This shaft carries a belt pulley outside one end of a bearing housing and a toothed wheel outside the other. Zero is the middle of the pulley.

- Pulley hub: from −14.5 to 19.5 mm
- Bearings, 6203 (17 × 40 × 12): from 19.5 to 31.5 and from 65.5 to 77.5 mm; the inner rings are 24.4 mm across outside
- Wheel hub: from 77.5 to 96 mm

Both hubs are bored 17 mm, with keyways for 5 × 5 × 16 keys. They must be clamped endways against the inner rings, without play and removable for service.

The belt pulls the pulley sideways with 1,280 N at rest and up to 1,920 N under drive, while the shaft turns. The torque is 12.7 N m, in both directions. The shaft runs indoors under a cover. Eighty a year.

Bending decides the steel. The pulley overhangs the near bearing's middle by 25.5 mm, so 1,920 N gives 49 N m, and on 17 mm diameter that is 102 MPa, reversed at every turn. C45 bears it without heat treatment.

I turn the shaft from both ends, with a 23 mm collar from 31.5 to 65.5 mm. It sets the bearings apart and stays inside their 24.4 mm inner rings, so it can't rub on the seals. At 31.5 mm the belt still bends the shaft with 43 N m, or 88 MPa, and a sharp corner about doubles that to 180 MPa, where turned C45 bears some 230 MPa in the long run. That is too thin a margin, so both of the collar's corners have a radius of 0.5 mm, which clears the 0.6 mm edges of the bearings' rings. Such a corner still raises the stress about 1.8 times: to 160 MPa at 1,920 N, of which C45 bears 1.4 times as much, and to 106 MPa at the 1,280 N of the belt at rest, of which it bears twice as much.

The ends stop at −14 and 95.5 mm, half a millimetre short of each hub's face. A washer and a screw in the M6 thread at each end therefore press on the hub, not on the shaft, and clamp hub, ring and collar together.

Two milled keyways, 5 wide, 3 deep and 16 long, lie on the same side. The torque puts 1,500 N on a key, about 68 MPa on its flank in the hub. Blackening is enough against rust under the cover.

CAD program (OpenSCAD, mm):

```openscad
// Y drive shaft.

$fn = 96;
eps = 0.01;

PULLEY_W = 29;
HOUSING_FACE = 17.5;

// this shaft: 6203 bearings
d = 17;
width = 12;
ring = 24.4;
plate = 60;
key = 5;
sunk = 3;
screw = 6;

HOUSING_Z = [HOUSING_FACE, HOUSING_FACE + plate];
BEARING_Z = [HOUSING_FACE + 2, HOUSING_Z[1] - width];
STAGE_Z = HOUSING_Z[1] + 4.5;
HUB_L = 14;
KEY_L = 16;
CORNER_R = 0.5;  // at the collar, under the 0.6 edges of the 6203 bearings' rings
PITCH = 1;

shaft_keys = [0, STAGE_Z + 4.5];
collar = [BEARING_Z[0] + width, BEARING_Z[1]];

// Both ends stay short of the hubs' faces, which the end screws clamp.
low = 0.5 - PULLEY_W / 2;
high = STAGE_Z + HUB_L - 0.5;

shoulder = floor(ring - 1) / 2;
r = d / 2;

function arc(center, radius, from, to, steps = 24) =
    [for (i = [0:steps])
        let (a = from + (to - from) * i / steps)
        center + radius * [cos(a), sin(a)]];

module drill(d, depth) {
    translate([0, 0, -depth])
        cylinder(d = d, h = depth + eps);
}

// Blind threads, drilled three pitches deeper.
module tap(d, depth, pitch = PITCH) {
    drill(d, depth);
    drill(d - pitch, depth + 3 * pitch);
}

// Slot along the shaft, sunk from its +x side.
module keyway(width, travel, depth) {
    translate([r - depth, 0, 0])
        rotate([0, 90, 0])
            linear_extrude(depth + eps)
                hull()
                    for (x = [-travel / 2, travel / 2])
                        translate([x, 0])
                            circle(d = width);
}

module shaft() {
    rotate_extrude()
        polygon(concat(
            [[0, low], [r - 0.5, low], [r, low + 0.5]],
            arc([r + CORNER_R, collar[0] - CORNER_R], CORNER_R, 180, 90),
            [[shoulder, collar[0]], [shoulder, collar[1]]],
            arc([r + CORNER_R, collar[1] + CORNER_R], CORNER_R, 270, 180),
            [[r, high - 0.5], [r - 0.5, high], [0, high]]
        ));
}

difference() {
    shaft();

    translate([0, 0, high])
        tap(screw, 2 * screw + 1);
    translate([0, 0, low])
        rotate([180, 0, 0])
            tap(screw, 2 * screw + 1);

    for (z = shaft_keys)
        translate([0, 0, z])
            keyway(key, KEY_L - key, sunk);
}
```
